A 4.8 kg unmanned aircraft lands on mown grass, tail first. This part slides on the ground and keeps the thin tail boom off it.

Datum: the boom's lowest line, at the middle of a foam block; x aft, z up.

- The boom's skin is ABS, 0.57 mm thick. Its lowest line rises aft by about 9° and lies 14 mm below the datum at x = -90. The skin is free for fixing from x = -90 to -65.
- The block is 22 mm long and 20 mm wide. Its flat underside lies at z = -24.4, parallel to x. It yields at 88 N, and the part must follow it upward.
- The aircraft stands and lands about 12.5° nose-up.
- The part must slide forward over grass without digging in, and be cheap to replace when worn.
- 20 a year.

The part has to slide, flex and be thrown away, so it is one strip of 1.5 mm ABS, laser-cut and bent hot. ABS cements readily to the boom's own ABS.

The first 20 mm lies along the boom and is bonded there. From it the strip slopes down about 18° to a flat sole under the block, 26 mm below the boom. That long slope leads over grass, and works as a leaf spring when the foam yields. Behind the block the end turns up by 12 mm. Since the aircraft lands nose-up, it rides on this rear curve and not on a cut edge.

All three bends have a 20 mm radius. The strip is 12 mm wide at its front, 20 mm under the block to cover the foam, and about 11 mm at the rear. When it is worn, it is cut off and a new one bonded on.

The part in build123d (millimetres):

```python
"""Tail skid. It touches first, and keeps the boom off the ground; bonded by its nose, and cut off when it is worn.
Drawn in the aircraft's axes, x aft from its nose and z up: the brief's datum lies at x = 1490, z = 173.4."""

import math
from functools import cache
from build123d import *

BODY_ROWS = [
    (0, 5, 77, 67, 2.2, 2.2),
    (20, 29, 98, 59, 2.2, 2.2),
    (60, 67, 137, 44, 2.3, 2.3),
    (120, 107, 189, 27, 2.3, 2.4),
    (200, 136, 247, 11, 2.3, 2.5),
    (300, 148, 297, 2, 2.2, 2.5),
    (420, 147, 329, 11, 2.1, 2.45),
    (560, 143, 350, 43, 2.1, 2.35),
    (700, 132, 354, 80, 2.2, 2.25),
    (900, 98, 324, 111, 2.2, 2.25),
    (1100, 77, 287, 127, 2.2, 2.2),
    (1300, 70, 261, 146, 2.3, 2.3),
    (1450, 68, 253, 167, 2.6, 2.6),
    (1540, 66, 244, 181, 3.2, 3.2),
    (1600, 63, 234, 188, 4, 4),
]
NOSE_Z, BOOM_Z = 72, 208  # the widest line climbs from the probe's axis to the boom's parting
BOND = 0.1  # glue line
BOOM_X = 708
DIHEDRAL = 11.2
TAIL_INCIDENCE = -10  # the tailplane is fixed nose-down
TAIL = Pos(1556, 81, 230) * Rot(DIHEDRAL, 0, 0) * Rot(0, TAIL_INCIDENCE, 0)
SKID_DEPTH = 105
SHOE = 1.5
TAIL_SKID_X, TAIL_SKID_DEPTH, TAIL_BLOCK = (1400, 1530), 26, (22, 20)  # its block: length and width
TAIL_PINS = TAIL_ROD, CUFF_PEG = (-152, 8, -38), (-67, 5, -30)  # x, diameter, inner end
TAIL_FRAME_X = [(TAIL * Pos(x, 0, 0)).position.X for x, _, _ in TAIL_PINS]  # two bulkheads in the boom's end, which carry these pins


@cache
def body_lines():
    places = [math.sqrt(row[0] + 40) for row in BODY_ROWS]
    return [Edge.make_spline([row[first : first + 3] for row in BODY_ROWS], parameters=places).geom_adaptor() for first in (1, 3)]


@cache
def body_row(x):
    """Half width, top, bottom, both fullnesses and the height of the widest line at x."""
    sizes, fullness = (line.Value(math.sqrt(x + 40)).Coord() for line in body_lines())
    s = min(x / BOOM_X, 1)
    return *sizes, *fullness[1:], NOSE_Z + (BOOM_Z - NOSE_Z) * (s + s * s - s**3)


def belly(x):
    return body_row(x)[2]


CLIP = Mode.INTERSECT


def shoe(corners, radii, widths):
    """A strip that is bent hot through the (x, z) corners of its middle line, with half widths (x, y)."""
    with BuildPart() as strip:
        with BuildLine(Plane.XZ) as middle:
            FilletPolyline(*corners, radius=radii)
        (x0, z0), (x1, z1) = corners[:2]
        with BuildSketch(Plane((x0, 0, z0), x_dir=(0, 1, 0), z_dir=(x1 - x0, 0, z1 - z0))):
            Rectangle(2 * max(y for _, y in widths) + 2, SHOE)
        sweep(path=middle.wire())
        with BuildSketch(Plane.XY.offset(-SKID_DEPTH - 5)):
            Polygon(*((x, -y) for x, y in widths), *widths[::-1], align=None)
        extrude(amount=300, mode=CLIP)
    return strip.part


def shoe_foot(*xs):
    return [(x, belly(x) - SHOE / 2 - 1.5 * BOND) for x in xs]


TAIL_BLOCK_X = TAIL_FRAME_X[1]  # the foam block's middle, under the rear bulkhead
TAIL_SOLE = belly(TAIL_BLOCK_X) - TAIL_SKID_DEPTH


def tail_shoe():
    (front, rear), (length, width), sole = TAIL_SKID_X, TAIL_BLOCK, TAIL_SOLE + SHOE / 2
    corners = [*shoe_foot(front, front + 25), (TAIL_BLOCK_X - length, sole), (TAIL_BLOCK_X + length - 4, sole), (rear, sole + 12)]
    return corners, (20, 20, 20), [(front - 2, 6), (TAIL_BLOCK_X - length, width / 2), (TAIL_BLOCK_X + length / 2, width / 2), (rear + 2, 5)]


result = shoe(*tail_shoe())
```
